This conductor brings 60 A through the floor of a vacuum chamber to one end of a heater coil. The coil also sends about 41 W of heat into it.

Datum: the top of the floor's insulating bush, on the post's axis; z up, x along the coil's leg.

- Bush: bore 12.1 mm, top face 22.2 across. A 12 × 2 O-ring in a 17.4 mm recess seals against the post.
- Coil leg: 1.7 mm tungsten wire, horizontal at z = 36, y = −6, ending at x = 8. A 17 mm washer, 3 thick, and a vented M6 × 12 screw hold it.
- Below the floor, washers and a disc spring fill z = −22 to −29 and must pull the post down with 3 kN. Room to retain them ends at −45.
- Cooling pads, 14 wide, press from both x sides between z = −48 and −68.
- A 16 mm wide cable lug with an M6 screw sits below −74.
- 24 a year.

Heat decides the material. Through the 48 mm of stem between head and cooling pads, 41 W costs about 60 K in copper and 200 K in brass, and all of that is added at the insulating bush and the O-ring. So the post is turned from oxygen-free copper.

The 22.2 mm head covers the bush and presses on the O-ring. The 12 mm tail is threaded M12 for a nut, where 3 kN makes 36 MPa. Two milled flats, 6 mm apart over the last 48 mm, serve pads and lug. They leave 69 mm², or 0.9 A/mm². The lug's M6 hole is 8 mm from the end.

The top is 36.85 mm up, level with the wire's upper side. The wire lies in an open groove. The top around it is cut 0.6 mm lower, except for a heel beyond y = 5. The washer therefore bears only on heel and wire, and the M6 screw between them presses the wire firmly.

The part in build123d (millimetres):

```python
"""Short power post."""

from functools import cache
from build123d import *

LUG_W = 16
COIL_R = 13
COIL_WIRE = 1.7
COIL_Z0 = 40
POWER_Y = 19
POWER_HEAD_D = 22.2
POWER_TAIL = 90
POWER_TAB = 6
POWER_FLAT_L = 48
HEEL_Y = 5
HEEL_H = 0.6
STRAP_T = 3
BUSH_T = 4
PITCH = {2: 0.4, 2.5: 0.45, 3: 0.5, 4: 0.7, 5: 0.8, 6: 1, 8: 1.25, 10: 1.5, 12: 1.75}
UP = (0, 0, 1)
DOWN = (0, 0, -1)
RIGHT = (1, 0, 0)


def facing(way, x=0, y=0, z=0):
    """A place whose z points that way; on an upright face its y points up."""
    across = RIGHT if way in (UP, DOWN) else Vector(UP).cross(Vector(way))
    return Plane((x, y, z), x_dir=across, z_dir=way).location


def lifted(places, z):
    return [place * Pos(0, 0, z) for place in places]


LUG = facing(RIGHT, POWER_TAB / 2, 0, LUG_W / 2 - POWER_TAIL)
CUT = Mode.SUBTRACT
HERE = [Location()]


def block(x0, x1, y0, y1, z0, z1, mode=Mode.ADD):
    with Locations(((x0 + x1) / 2, (y0 + y1) / 2, (z0 + z1) / 2)):
        Box(abs(x1 - x0), abs(y1 - y0), abs(z1 - z0), mode=mode)


def slab(wide, high, z0, z1, places=HERE, mode=Mode.ADD):
    with Locations(*lifted(places, (z0 + z1) / 2)):
        Box(wide, high, abs(z1 - z0), mode=mode)


def disc(d, z0, z1, places=HERE, mode=Mode.ADD):
    with Locations(*lifted(places, (z0 + z1) / 2)):
        Cylinder(d / 2, abs(z1 - z0), mode=mode)


def turned(*profile, place=HERE[0], mode=Mode.ADD):
    """Revolves a closed profile of (diameter, z) about the place's z."""
    with BuildSketch(Plane(place * Plane.XZ.location)) as outline:
        with BuildLine():
            Polyline(*((d / 2, z) for d, z in profile), close=True)
        make_face()
    revolve(outline.sketch, Axis(place), mode=mode)


def drill(d, places, depth):
    disc(d, -depth, 0, places, CUT)


def tap(m, places, screw):
    """Blind tapped holes for screws of that length: the thread goes 1.5 pitches past the tip, the drill 3."""
    drill(m, places, screw + 1.5 * PITCH[m])
    drill(round(m - PITCH[m] + 0.01, 1), places, screw + 3 * PITCH[m])


def power_post(wire_z, side):
    """The coil's leg lies in an open groove; a thick washer bridges from the heel to it."""
    top = wire_z + COIL_WIRE / 2 - BUSH_T
    with BuildPart() as piece:
        turned((0, -POWER_TAIL), (10, -POWER_TAIL), (12, 1 - POWER_TAIL), (12, 0), (POWER_HEAD_D, 0), (POWER_HEAD_D, top - 0.5), (POWER_HEAD_D - 1, top), (0, top))  # M12
        for k in (-1, 1):  # flats for the cooling pads and the cable lug
            block(k * POWER_TAB / 2, k * 7, -7, 7, -POWER_TAIL, POWER_FLAT_L - POWER_TAIL, CUT)
        drill(6, [LUG], POWER_TAB)  # M6 through
        block(-POWER_HEAD_D, POWER_HEAD_D, -side * HEEL_Y, side * POWER_HEAD_D, top - HEEL_H, top, CUT)
        slab(POWER_HEAD_D, COIL_WIRE + 0.1, top - COIL_WIRE, top, [Pos(0, side * (POWER_Y - COIL_R))], CUT)
        tap(6, [Pos(0, 0, top + STRAP_T)], 12)
    return piece.part


@cache
def make_short_power_post():
    return power_post(COIL_Z0, -1)


result = make_short_power_post()
```
